In a servo motor's holding brake, this piece passes up to 4 N m from the shaft to a friction disc that must slide on it by 0.15 mm and slip on blind during assembly. From the shaft's shoulder rearward, the seat is 12.02 mm in diameter and 10.5 mm long, with a key 4 mm wide that stands 7.5 mm out from the axis and has 4 mm of straight flank; the disc has 18 internal teeth of module 1.25 with 30 degree flanks, full from 6.0 to 9.7 mm. A fixed ring of 28 mm bore surrounds the front, the armature begins at 10 mm, the space is dry, and 20,000 pieces are made a year.

Eighteen teeth, a keyway and chamfers in a short piece with straight walls can all be pressed in one stroke, so the hub is sintered steel, with only its bore ground, to 12 mm for a light press on the shaft.

It is 9.5 mm long, which leaves 0.5 mm to the armature. The teeth reach 23.75 mm across and pass inside the 28 mm ring with 2.1 mm to spare. Their last millimetre is pointed, at tips and flanks, so the disc finds its way on. Full teeth still overlap the disc's by 2.5 mm.

The keyway is 1.8 mm deep, and 2.7 mm of metal remains between its corners and the roots of the full teeth. The pointed millimetre cuts the roots back too, which leaves 1.9 mm at the rear face, beyond the key's straight flank. At 4 N m the key presses with about 610 N on 7.4 mm² of flank, or 82 MPa, even if the press fit carries nothing. A 0.4 mm chamfer at the front of the bore leads the hub onto its seat.

The part in build123d (millimetres):

```python
"""Brake hub. The teeth are pointed, tips and flanks, toward the friction disc; the bore is chamfered toward the shaft's seat."""

import math
from build123d import *

LEAD_IN = 0.4
SLIP = 0.04
KEY_WIDTH = 4
KEYWAY_DEPTH = 1.8
HUB_LENGTH = 9.5
HUB_BORE = 12
SPLINES = 18
SPLINE_MODULE = 1.25
SPLINE_LEAD = 1
PUNCH_LAND = 0.15


def tan(degrees):
    return math.tan(math.radians(degrees))


def turned(point, angle):
    return tuple(Vector(point).rotate(Axis.Z, angle))[:2]


def outline(points, plane=Plane.XY):
    """A closed outline; a point's third number, if any, rounds that corner."""
    with BuildSketch(plane) as sketch:
        with BuildLine():
            Polyline(*(point[:2] for point in points), close=True)
        make_face()
        for x, y, radius in (point for point in points if len(point) == 3):
            fillet(sketch.vertices().sort_by_distance((x, y, 0))[0], radius)
    return sketch.sketch


def half_section(points):
    """A section of (r, z) points, to be revolved about z."""
    return outline(points, Plane.XZ)


def spline_outline(play=0):
    radius, half = SPLINES * SPLINE_MODULE / 2, math.pi * SPLINE_MODULE / 4 + play
    tip, root = SPLINE_MODULE / 2 + play, play - SPLINE_MODULE / 2
    tooth = [(radius + h, side * (half - h * tan(30))) for h, side in ((root, -1), (tip, -1), (tip, 1), (root, 1))]
    return outline([turned(p, 360 * k / SPLINES) for k in range(SPLINES) for p in tooth])


def hub_prism(bore=HUB_BORE):
    with BuildPart() as hub:
        extrude(spline_outline(), HUB_LENGTH, dir=(0, 0, 1))
        with BuildSketch():
            Circle(bore / 2)
            Rectangle(HUB_BORE / 2 + KEYWAY_DEPTH, KEY_WIDTH + SLIP, align=(Align.MIN, Align.CENTER))
        extrude(amount=HUB_LENGTH, mode=Mode.SUBTRACT)
    return hub.part


bore = HUB_BORE

seat, low = HUB_BORE / 2, HUB_LENGTH - SPLINE_LEAD
with BuildPart() as hub:
    extrude(spline_outline(), low, dir=(0, 0, 1))
    extrude(Pos(0, 0, low) * spline_outline(-PUNCH_LAND), SPLINE_LEAD, dir=(0, 0, 1), taper=30)
    add(hub_prism(bore), mode=Mode.INTERSECT)
    revolve(half_section([(0, 0), (seat + LEAD_IN, 0), (seat, LEAD_IN), (0, LEAD_IN)]), Axis.Z, mode=Mode.SUBTRACT)

result = hub.part
```
